A therapist shuts off one finger of an air-driven glove with a small tap, and this is its housing. From the point where the tube line (y) crosses the turning axis (z), soft tubes of 6 mm outside and 4 mm bore arrive from both sides. A 6 mm key enters from -z in a rubber sleeve 8.9 mm across and 5.6 mm long, which must be squeezed to a 1.3 mm wall and has two 1.2 mm ribs at ±x that end at z = 1. The key turns by 90°; its two lugs, 40° wide and 1.3 mm high, start at z = -5.5 in line with the tubes. Its 5.1 mm neck leaves at +z, with a 5.7 mm bead beginning at z = 5.4. Air runs from -30 to 65 kPa, and a finger may push with 25 N, 9 mm off the axis. Yearly need: 100,000.

The sleeve sets the bore: 6 mm of key plus two walls of 1.3 mm is 8.6 mm. Round it I put a barrel of 11.4 mm, with two grooves for the sleeve's ribs.

PP suits the snap. The key's bead is 0.2 mm a side larger than the 5.3 mm hole in the floor, and goes through once.

At the mouth, two notches of 130° leave a 40° lug exactly 90° to turn. A push of 25 N at 9 mm puts about 22 N on each of the two stops.

The tubes are pushed over barbs of 4.9 mm, which stretch their 4 mm bore. The air passage is 2.1 mm at the middle and widens outward with the draft of its pins.

The mould parts through the barbs, two side pins form the passage, and a core forms the sleeve's seat.

The part in CadQuery (millimetres):

```python
"""Stopcock body."""

import math
import cadquery as cq

TUBE_D = 6
BARB_L, BARB_SHANK, BARB_D, BARB_NOSE, BARB_BORE = 6.5, 4.5, 4.9, 4, 2.1
PIN_DRAFT = 0.7
BARREL_D, BARREL_BORE, BARREL_MOUTH, BARREL_FLOOR, BARREL_END, BARREL_HOLE = 11.4, 8.6, -5.4, 4, 5.2, 5.3
COCK_ROOT = BARREL_D / 2 + 0.5
COCK_DRAFT = 0.5
LINER_RIB = 1.2
LINER_RIB_END = 1
LUG_H, LUG_SPAN = 1.4, 40
COCK_TURN = 90


def turned(profile, axis="Z"):
    """A solid of revolution from corners (radius, height), about Z or Y."""
    plane = "XZ" if axis == "Z" else "XY"
    return cq.Workplane(plane).polyline(profile).close().revolve(360, (0, 0, 0), (0, 1, 0))


def barb_line(root):
    """Hose barb for a 6 x 4 tube, as corners (radius, height)."""
    return [(BARB_SHANK / 2 + 0.06, root), (BARB_SHANK / 2, root + BARB_L - 3.5), (BARB_D / 2, root + BARB_L - 3), (BARB_NOSE / 2, root + BARB_L)]


def barb():
    return turned([(0, COCK_ROOT), *barb_line(COCK_ROOT), (0, COCK_ROOT + BARB_L)], "Y")


def cored(d, length):
    """A moulded hole that widens along y with its pin's draft."""
    return turned([(0, 0), (d / 2, 0), (d / 2 + length * math.tan(math.radians(PIN_DRAFT)), length), (0, length)], "Y")


def sector(inner, outer, start, span, z, height):
    def at(r, angle):
        return r * math.cos(math.radians(angle)), r * math.sin(math.radians(angle))

    middle, end = start + span / 2, start + span
    return (
        cq.Workplane("XY", origin=(0, 0, z))
        .moveTo(*at(inner, start))
        .lineTo(*at(outer, start))
        .threePointArc(at(outer, middle), at(outer, end))
        .lineTo(*at(inner, end))
        .threePointArc(at(inner, middle), at(inner, start))
        .close()
        .extrude(height)
    )


def drafted(d, z):
    """Radius of the key or its barrel, which narrow toward the nose."""
    return d / 2 - z * math.tan(math.radians(COCK_DRAFT))


def liner_ribs(start, end, width):
    """Two ribs key the liner to the barrel. They seat at their ends, so that it has room to grow both ways."""
    return [cq.Solid.makeCone(width / 2 + 0.05, width / 2, end - start, cq.Vector(side * BARREL_BORE / 2, 0, start)) for side in (-1, 1)]


def cock_bore():
    lead = BARREL_MOUTH + 0.8
    bore = turned([(0, BARREL_MOUTH), (drafted(BARREL_BORE, lead) + 0.3, BARREL_MOUTH), (drafted(BARREL_BORE, lead), lead), (drafted(BARREL_BORE, BARREL_FLOOR), BARREL_FLOOR),
                   (BARREL_HOLE / 2 + 0.3, BARREL_FLOOR), (BARREL_HOLE / 2, BARREL_FLOOR + 0.5), (BARREL_HOLE / 2, BARREL_END), (0, BARREL_END)])
    for rib in liner_ribs(BARREL_MOUTH, LINER_RIB_END, LINER_RIB):
        bore = bore.union(cq.Workplane(obj=rib))
    return bore


body = turned([(0, BARREL_MOUTH), (BARREL_D / 2 - 0.1, BARREL_MOUTH), (BARREL_D / 2, 0), (BARREL_D / 2 - 0.1, BARREL_END), (0, BARREL_END)])
body = body.union(cq.Workplane("XZ").circle(TUBE_D / 2).extrude(COCK_ROOT, both=True))
body = body.union(barb()).union(barb().mirror("XZ"))

# a lug of the key runs a quarter turn in each notch
for way in (1, -1):
    body = body.cut(sector(1, BARREL_D, way * 90 - LUG_SPAN / 2, LUG_SPAN + COCK_TURN, BARREL_MOUTH, LUG_H))

core = cored(BARB_BORE, COCK_ROOT + BARB_L)
body = body.cut(core).cut(core.mirror("XZ"))
body = body.cut(cock_bore())

result = body
```
